- Floor of two electronics cases on top of a camera's plastic hood; it also leads their heat (7 W and 3 W) to a cooler underneath.
- Datum: plate centre, underside; x right, y back.
- Cases: 63 x 64, centred at x ±32; each has M3 threads at ±25.2 from its middle in x, at y -22, 0 and 22.
- Circuit boards inside: M3 posts at (-16, -8) and (16, 12) from each case's middle.
- Hood: window 90 wide, y -18 to 26.5, to be covered; its screws use the case threads at x ±57.2, y 0.
- Cooler: 38 wide, y -5 to 26, uses those at x ±6.8, y 0.
- Entries: M10 sockets at (±37, 15); M6 gland at (-25, 21.5); 6.35 mm antenna socket at (25, 21.5); 3 mm vent holes at (±32, -9).
- Rain, sun, 45 °C. 50 a year.

Heat decides the material: the cases stand on the plate and the cooler hangs from it, so it has to be metal. It is flat with many holes, which suits laser-cut 5052 sheet.

3 mm is enough for the countersinks. An M3 head sinks 1.7 mm and leaves 1.3 mm under it. The eight case screws and four board screws are countersunk from below, so the underside stays flat on the hood and the cooler. The four middle case threads get plain holes, because their screws also clamp the hood or the cooler and have their heads further down.

At 132 x 65 the plate covers both cases, which span 127 x 64, and closes the hood's window. The socket holes have 0.15 to 0.2 mm of play; sealing washers close them.

CAD program (FreeCAD, mm):

```python
"""Roof plate."""

import FreeCAD as App
import Part
from FreeCAD import Vector

CLEAR = {2: 2.4, 3: 3.4, 4: 4.5, 5: 5.5, 6: 6.6}  # clearance holes
SINK = 2.24  # head of an ISO 10642 screw, in thread diameters
ROOF_PLATE = (132, 65, 3)
CASE_X = 32
CASE_SCREWS, CASE_MIDDLE_SCREWS = [[(x, y) for x in (-25.2, 25.2) for y in ys] for ys in ((-22, 22), (0,))]
MODULE_SCREWS = [(-16, -8), (16, 12)]
CASE_VENT = (0, -9, 3)
CASE_SOCKET, CASE_ENTRY = (5, 15), (-7, 21.5)  # outward and back from a case's middle: its M8 socket; the fan's gland or the antenna's socket
M8_THREAD = 10
FAN_GLAND = (6, 12)
SMA_D = 6.35


def bore(x, y, d, depth):
    return Part.makeCylinder(d / 2, depth, Vector(x, y, 0))


def sunk(x, y, d, depth, mouth):
    """A hole with a 90 degree countersink."""
    sink = Part.makeCone(mouth / 2, d / 2, (mouth - d) / 2, Vector(x, y, 0))
    return bore(x, y, d, depth).fuse(sink)


def on_both_cases(points):
    return [(s * CASE_X + x, y) for s in (-1, 1) for x, y in points]


ROOF_CASE_SCREWS, ROOF_VENTS, ROOF_MODULE_SCREWS = (on_both_cases(points) for points in (CASE_SCREWS, [CASE_VENT[:2]], MODULE_SCREWS))
ROOF_SOCKETS, ROOF_ENTRIES = ([(s * (CASE_X + x), y) for s in (-1, 1)] for x, y in (CASE_SOCKET, CASE_ENTRY))
SINK_SCREWS, ROOF_SCREWS = on_both_cases(CASE_MIDDLE_SCREWS)[1:3], on_both_cases(CASE_MIDDLE_SCREWS)[::3]

length, width, thickness = ROOF_PLATE
plate = Part.makeBox(length, width, thickness, Vector(-length / 2, -width / 2, 0))
corners = [e for e in plate.Edges if abs(e.CenterOfMass.z - thickness / 2) < 0.01]
plate = plate.makeFillet(2, corners)

holes = []
for points, d in ((ROOF_SCREWS + SINK_SCREWS, CLEAR[3]), (ROOF_SOCKETS, M8_THREAD + 0.2), (ROOF_ENTRIES[:1], FAN_GLAND[0] + 0.2), (ROOF_ENTRIES[1:], SMA_D + 0.15), (ROOF_VENTS, CASE_VENT[2])):
    holes += [bore(x, y, d, thickness) for x, y in points]
holes += [sunk(x, y, CLEAR[3], thickness, SINK * 3) for x, y in ROOF_MODULE_SCREWS + ROOF_CASE_SCREWS]

result = plate.cut(holes).removeSplitter()
Part.show(result)
```
